The moving contact of a 32 A circuit breaker swings on a plastic carrier, on a journal of 4.2 mm with 1.8 mm of free length. Sizes are from the journal's axis, with the breaker off.
- The fixed silver-alloy tip is a flat 4 x 4 mm, centred 22 mm behind the axis with its top 3.5 mm below. The open gap must be 6 mm.
- The carrier closes the arm through a spring of 2.8 mm bore, which pushes it backward 7.5 mm above the axis with 17 N when closed.
- Until the contacts touch, the arm rests on a lug of the carrier, 3 mm behind the axis and 7.5 to 10.3 mm above it.
- It passes through a 2.2 mm slot in an insulating wall.
- A 6 mm² copper braid is welded to its side about 11 mm from the axis.
- In a short circuit a plastic pad strikes its underside about 9 mm from the axis.
- The whole breaker may lose 4.5 W. 2 million pieces a year.

I blank the arm from 1.6 mm copper in one stroke. Flat, it runs in the 2.2 mm slot with 0.3 mm a side, and its hub fits the 1.8 mm between carrier and catch.

Between braid and nose the section is at least 4.25 x 1.6 = 6.8 mm². Over 11 mm that is 0.000017 x 11 / 6.8 = 0.028 milliohm, or 0.03 W at 32 A, so the arm hardly adds to the loss.

The nose has a 2.5 mm radius and meets the flat tip along one line even if the arm's angle is slightly off. It is pressed on with 17 x 7.5 / 22 = 5.8 N. Copper oxide would raise the resistance at so light a force, so the arm is silver plated.

A tail rises from the hub. Its back rests on the carrier's lug, which sets the 6 mm gap, and a tongue 2.2 mm wide on its front keeps the spring in place. The underside is straight where the pad strikes.

The part in CadQuery (millimetres):

```python
"""Contact arm."""

from math import acos, asin, atan2, cos, degrees, radians, sin

import cadquery as cq

PLAY = 0.1
FIT = 0.05  # a side, at the pivots of the mechanism
HANDLE, SWING = cq.Vector(59, -9.5), 80
MAIN = cq.Vector(45.5, 7)
JOURNAL_D = 4.2
CRANK = 5
LINK_L = 11.6
LINK_EYE = cq.Vector(9.6, -4.5)
ARM_T = 1.6
ARM_L = 22
ARM_NOSE = 2.5
ARM_HUB = 3.9
ARM_BELLY = 1.2
WIPE = 6
SEAT = cq.Vector(0.5, 7.5)
TAIL = cq.Vector(-3, 9.8)
TIP = (4, 4, 0.8)
TIP_AT = cq.Vector(23.5, 2.7)


def turn(point, angle):
    c, s = cos(radians(angle)), sin(radians(angle))
    return cq.Vector(c * point.x - s * point.y, s * point.x + c * point.y)


def bearing(way):
    return degrees(atan2(way.y, way.x))


def knee(a, from_a, b, from_b):
    """The point at these distances from a and b, on the right of the line from a to b."""
    span = (b - a).Length
    angle = bearing(b - a) - degrees(acos((from_a**2 + span**2 - from_b**2) / (2 * from_a * span)))
    return a + turn(cq.Vector(from_a, 0), angle)


CRANK_OFF = knee(HANDLE, CRANK, MAIN + LINK_EYE, LINK_L)
CRANK_ON = HANDLE + turn(CRANK_OFF - HANDLE, SWING)
THROW = bearing(knee(CRANK_ON, LINK_L, MAIN, LINK_EYE.Length) - MAIN) - bearing(LINK_EYE)
ARM_OFF = 180 + degrees(asin((MAIN.y - TIP_AT.y - TIP[2] - ARM_NOSE) / ARM_L)) - THROW + WIPE

hub = cq.Workplane("XY").circle(ARM_HUB).extrude(ARM_T / 2, both=True)

blade = (
    cq.Workplane("XY")
    .polyline([(0, -3.6), (12, -3.6), (ARM_L, -ARM_NOSE), (ARM_L, ARM_NOSE), (ARM_L - 5, ARM_BELLY), (0, ARM_BELLY)])
    .close()
    .extrude(ARM_T / 2, both=True)
)
nose = cq.Workplane("XY").moveTo(ARM_L, 0).circle(ARM_NOSE).extrude(ARM_T / 2, both=True)
blade = blade.union(nose).rotate((0, 0, 0), (0, 0, 1), ARM_OFF)

tail = (
    cq.Workplane("XY")
    .moveTo((TAIL.x + SEAT.x) / 2, TAIL.y / 2)
    .rect(SEAT.x - TAIL.x, TAIL.y)
    .extrude(ARM_T / 2, both=True)
)

# tongue in the contact spring
tongue = (
    cq.Workplane("XY")
    .moveTo(SEAT.x, SEAT.y)
    .rect(2.6, 2.2)
    .extrude(ARM_T / 2, both=True)
    .edges("|Z")
    .fillet(0.6)
)

bore = cq.Workplane("XY").circle(JOURNAL_D / 2 + FIT).extrude(ARM_T, both=True)

arm = (
    hub.union(blade)
    .union(tail)
    .edges("|Z")
    .edges(cq.selectors.BoxSelector((TAIL.x - PLAY, 3, -ARM_T), (SEAT.x + PLAY, TAIL.y + PLAY, ARM_T)))
    .fillet(0.6)
    .union(tongue)
    .cut(bore)
)

result = arm
```
